To the right of a centrifuge's lid, a fixed cover hides the sheet-metal roof of the cooling compartment and continues the lid's shape, 3,000 a year. In mm from the roof's left edge, the case's front edge (back) and the roof's surface (up), the roof is 181 wide, the rear panel's outer face is 609 back, and 5 mm holes lie at 30 and 151, 72 and 572 back; the front cover's upper edge stands 2 up. The lid's side lies at the left edge and swings up past this cover, and its shoulder is level at 25 up, falling at the front in an arc of radius 110 centred 62 back and 85 below the roof; people wipe the cover with water and 70% ethanol and may set a full 1.16 kg bottle on it, and it must not feed a fire.

The lid must pass this cover without rubbing, so the cover starts 2 mm from the roof's left edge. Its sides have 1° of draft, which also widens that gap toward the top.

It is a shallow shell of flame-retardant ABS V0 with 3 mm walls, injection moulded and drawn upward. The outer face repeats the lid's shoulder: level at 25 mm, then down the 110 mm arc at the front.

Four bosses reach down to the roof, while the rim stops 0.5 mm above it. The cover thus sits on four defined places and does not rock on an uneven rim. If a bottle's 1.16 × 9.81 = 11 N bends it, the rim comes to rest on the roof. Tapping screws of 4.2 mm enter the bosses from below, so the top has no holes for spills.

At the front the rim steps up to 4.5 mm, which leaves 2.5 mm over the front cover's edge. The gate is on the side that faces the lid, where it is hidden.

The model, in CadQuery:

```python
"""Cooling top. The roof's left edge lies at x = HALF, the case's front edge at y = JOINT and the roof's surface at z = DECK; x runs to the right, y to the back and z up."""

import math
import cadquery as cq

FRONT = -340
REAR = 317
HALF = 282
RIGHT = 463
SEAM, WALL, DRAFT = 2, 3, 1  # of the plastic covers
SHOULDER, SHOULDER_R, LEAN, EDGE_R = 335, 110, 5, 4
JOINT = -292
LID_EDGE = 314.5
DECK = 310
TOP_SCREWS = [(x, y) for x in (HALF + 30, RIGHT - 30) for y in (-220, 280)]


def tan(degrees):
    return math.tan(math.radians(degrees))


def side_prism(points, x0=-400, x1=600):
    """A side view, as points of y and z, from x0 to x1."""
    return cq.Workplane("YZ", origin=(x0, 0, 0)).polyline(points).close().extrude(x1 - x0)


def shoulder(x0, x1, inset):
    """The case's curved side view from x0 to x1, with round edges, and draft toward the top."""
    y, z, r = FRONT + SHOULDER_R, SHOULDER - SHOULDER_R, SHOULDER_R - inset
    x0, x1, slope = x0 + inset, x1 - inset, tan(DRAFT)

    def on_arc(degrees):
        a = math.radians(degrees)
        return (y + r * math.cos(a), z + r * math.sin(a))

    knee = on_arc(180 + LEAN)
    body = (
        cq.Workplane("YZ", origin=(x0 - 20, 0, 0))
        .moveTo(*knee)
        .threePointArc(on_arc(135 + LEAN / 2), (y, z + r))
        .lineTo(400, z + r)
        .lineTo(400, 0)
        .lineTo(knee[0] + knee[1] * tan(LEAN), 0)
        .close()
        .extrude(x1 - x0 + 40)
    )
    sides = (
        cq.Workplane("XZ", origin=(0, 401, 0))
        .polyline([(x + way * slope * d, DECK + d) for x, way, d in ((x0, 1, -320), (x1, -1, -320), (x1, -1, 60), (x0, 1, 60))])
        .close()
        .extrude(800)
    )
    return (
        body.intersect(sides)
        .faces("<X or >X")
        .edges()
        .filter(lambda e: e.Center().y < 399 and e.Center().z > 1)
        .fillet(EDGE_R - inset)
    )


TOP_PARTING = [(-400, LID_EDGE), (JOINT + 6, LID_EDGE), (JOINT + 14, DECK + 0.5), (400, DECK + 0.5)]


def above(parting):
    return side_prism(parting + [(400, 420), (-400, 420)])


def rear_draft(inset):
    return side_prism([(REAR - inset + 20 * tan(3), DECK - 20), (REAR - inset - 60 * tan(3), DECK + 60), (450, DECK + 60), (450, DECK - 20)])


def top_form(parting, inset=0):
    return shoulder(HALF + SEAM, RIGHT, inset).intersect(above(parting)).cut(rear_draft(inset))


outer = top_form(TOP_PARTING)
inner = top_form([(-400, DECK), (400, DECK)], WALL)

deck = cq.Workplane("XY", origin=(0, 0, DECK))
holes = deck.pushPoints(TOP_SCREWS).circle(3.5 / 2).extrude(45, taper=0.55)
bosses = (
    deck.pushPoints(TOP_SCREWS)
    .circle(8.4 / 2)
    .extrude(45, taper=-0.55)
    .cut(holes)
    .intersect(inner)
)

result = outer.cut(inner).union(bosses)
```
